The work is clamped to this 100 mm round table, which turns on a milling fixture. Depths are in mm below its top face.

- Flat M6 T-nuts: neck 7.7, head 13 x 4, 9 high, 13 long; studs tightened to 10 N m. Four directions.
- Body: flat seat at 15, with an 80 H7 bore from there to 22.5.
- A lock screw with a 3 mm tip presses on the side at 19, with 740 N.
- Gear, bore 18 H7, from 26 to 36, carrying 7 N m.
- Ball bearing, bore 17, from 42 to 52. A flange below it is drawn up by an M6 countersunk screw, which an M6 x 10 set screw locks from above.
- Drilling thrust 500 N, side force 200 N.
- Work is centred on the middle; angles are read on the rim to 5 degrees.
- 2,000 a year.

Slot lips decide the material. A stud at 10 N m pulls 8.3 kN. Each lip takes half, 1.75 mm from its root, over 13 mm of length and the 5 mm left under a ring groove: 134 MPa in bending. C45 carries that; grey iron would be near its limit.

Table and spindle are turned as one piece, then ground. The crossing slots have an 8 mm throat, 14 x 5 of head room and 11 of depth, which leaves 4 mm of rim below them.

The step is 79.97 across and 6 deep, so the lock's tip bears wholly on it. Below, a 24 mm shoulder locates the gear on a seat of 18.05, a press fit that carries the torque. The spindle ends 1 mm inside the bearing, so the flange pulls on the ring and not on the spindle.

A 10 mm centre bore takes a locating plug, and a 6.6 mm hole leads on from it to the M6 thread. The rim has 72 engraved lines.

The model, in build123d:

```python
"""Table, top face up at z = 66: a depth in the brief is 66 - z."""

from math import cos, radians, sin, tan
from build123d import *

PLAY = 0.03
EDGE = 0.4  # the table's long cut edges are broken by this much; tumbling takes the burrs off the rest
GRAVER, LINE_W = 60, 0.25  # angle of the graduations' vees, and a width that only sizes the cutting wedge; the lines are TABLE_TICK_W wide
LINE_DEEP = LINE_W / 2 / tan(radians(GRAVER / 2))
BODY_TOP = 51
GUIDE_D = 80
BEARING_D = 17
BEARING_Z = 14
SPINDLE_D = BEARING_D + 0.003
TABLE_D = 100
TABLE_TOP = 66
TABLE_CHAMFER = 2
TABLE_FILM = 0.02
SLOT_W, SLOT_DEEP, SLOT_HEAD_W, SLOT_HEAD_H = 8, 11, 14, 5
RING_RADII, RING_DEEP = [13 + 7.5 * i for i in range(5)], 1
CENTRE_D, CENTRE_DEEP, CENTRE_CSK = 10, 20, 14
TABLE_TICKS, TABLE_TICK_L, TABLE_TICK_W, TABLE_SECTORS = 72, (5, 3), 0.35, 6
STEP_D, STEP_Z, STEP_BEVEL = GUIDE_D - PLAY, 45, 0.3  # the table's journal, on which the lock bears
HUB_D, SEAT_D, SEAT_TIGHT, UNDERCUT_W = 24, 18, 0.05, 1.1  # the wheel's press fit, h6 in H7, carries the table's torque
SPINDLE_END = BEARING_Z + 1
SPINDLE_TAP = 21
JAM_CLEAR = 6.6
WHEEL_W = 10
WORM_Z = 35
UP = (Align.CENTER, Align.CENTER, Align.MIN)


def polar(radius, angle):
    return radius * cos(radians(angle)), radius * sin(radians(angle))


def turned(*outline):
    """A solid of revolution about z from (diameter, z) corners."""
    with BuildPart() as solid:
        with BuildSketch(Plane.XZ):
            Polygon(*[(d / 2, z) for d, z in outline], align=None)
        revolve(axis=Axis.Z)
    return solid.part


def drilled(d, depth, point=140):
    """A blind hole down from z = 0, with the drill's point."""
    return turned((0, 0), (d, 0), (d, -depth), (0, -depth - d / 2 / tan(radians(point / 2))))


def graduation(d, width, count, lengths, z, sectors, first=0):
    """The lines of a drum's sector about +x, rising from z: x and y of each vee's root, its start and its end."""
    lines, each = [], count // sectors
    for i in range(-each // 2, each // 2):
        angle, slope = 360 * (i + first) / count, tan(radians(GRAVER / 2))
        (x, y), (across, lean) = polar(d / 2, angle), polar(width / 2, angle)
        lines.append((x - across / slope, y + lean * slope, z, z + lengths[i % len(lengths)]))
    return lines


def engraved(lines, sectors):
    vee = lambda x, y, z: Face(Wire.make_polygon([(x, y, z), (x + 4 * LINE_DEEP, y - 2 * LINE_W, z), (x + 4 * LINE_DEEP, y + 2 * LINE_W, z)]))
    return [Rot(0, 0, 360 * i / sectors) * Solid.extrude(vee(x, y, start), (0, 0, end - start)) for x, y, start, end in lines for i in range(sectors)]


def table_outline():
    """From the top's rim down to the spindle's end."""
    under, wheel, seat = BODY_TOP + TABLE_FILM, WORM_Z + WHEEL_W / 2, SEAT_D + SEAT_TIGHT
    return [(TABLE_D - 2 * TABLE_CHAMFER, TABLE_TOP), (TABLE_D, TABLE_TOP - TABLE_CHAMFER), (TABLE_D, under + EDGE), (TABLE_D - 2 * EDGE, under), (STEP_D, under),
            (STEP_D, STEP_Z + STEP_BEVEL), (STEP_D - 2 * STEP_BEVEL, STEP_Z), (HUB_D, STEP_Z), (HUB_D, wheel), (seat, wheel), (seat, wheel - WHEEL_W - 1),
            (SPINDLE_D, wheel - WHEEL_W - 3), (SPINDLE_D, SPINDLE_END + 0.5), (SPINDLE_D - 1, SPINDLE_END)]


def table_undercuts():
    """Diameter and shoulder of the grinding reliefs at the step and at the wheel's seat."""
    return [(GUIDE_D - 0.6, BODY_TOP + TABLE_FILM), (SEAT_D - 0.6, WORM_Z + WHEEL_W / 2)]


def table_lines():
    return graduation(TABLE_D, TABLE_TICK_W, TABLE_TICKS, TABLE_TICK_L, BODY_TOP, TABLE_SECTORS, 1)


def make_ring(bore, outside, width):
    return turned((bore, 0), (outside, 0), (outside, width), (bore, width))


with BuildPart() as table:
    add(turned((0, TABLE_TOP), *table_outline(), (0, SPINDLE_END)))
    for d, shoulder in table_undercuts():
        add(Pos(0, 0, shoulder - UNDERCUT_W) * make_ring(d, TABLE_D, UNDERCUT_W), mode=Mode.SUBTRACT)
    for r in RING_RADII:
        add(turned((2 * (r - RING_DEEP), TABLE_TOP), (2 * (r + RING_DEEP), TABLE_TOP), (2 * r, TABLE_TOP - RING_DEEP)), mode=Mode.SUBTRACT)
    with Locations((0, 0, TABLE_TOP)):
        CounterSinkHole(CENTRE_D / 2, CENTRE_CSK / 2, CENTRE_DEEP, 90)
        add(drilled(CENTRE_D, CENTRE_DEEP), mode=Mode.SUBTRACT)
        add(drilled(JAM_CLEAR, TABLE_TOP - SPINDLE_END - SPINDLE_TAP), mode=Mode.SUBTRACT)
    Hole(6 / 2)  # M6
    with Locations(*[Location((0, 0, TABLE_TOP - SLOT_DEEP), angle) for angle in (0, 90)]):
        Box(TABLE_D, SLOT_W, SLOT_DEEP, align=UP, mode=Mode.SUBTRACT)
        Box(TABLE_D, SLOT_HEAD_W, SLOT_HEAD_H, align=UP, mode=Mode.SUBTRACT)
    with BuildSketch(Plane.XZ, Plane.YZ):  # broken edges of the slots' lips
        with Locations((0, TABLE_TOP)):
            RegularPolygon(SLOT_W / 2 + EDGE, 4)
    extrude(amount=TABLE_D / 2, both=True, mode=Mode.SUBTRACT)
    add(engraved(table_lines(), TABLE_SECTORS), mode=Mode.SUBTRACT)

result = table.part
```
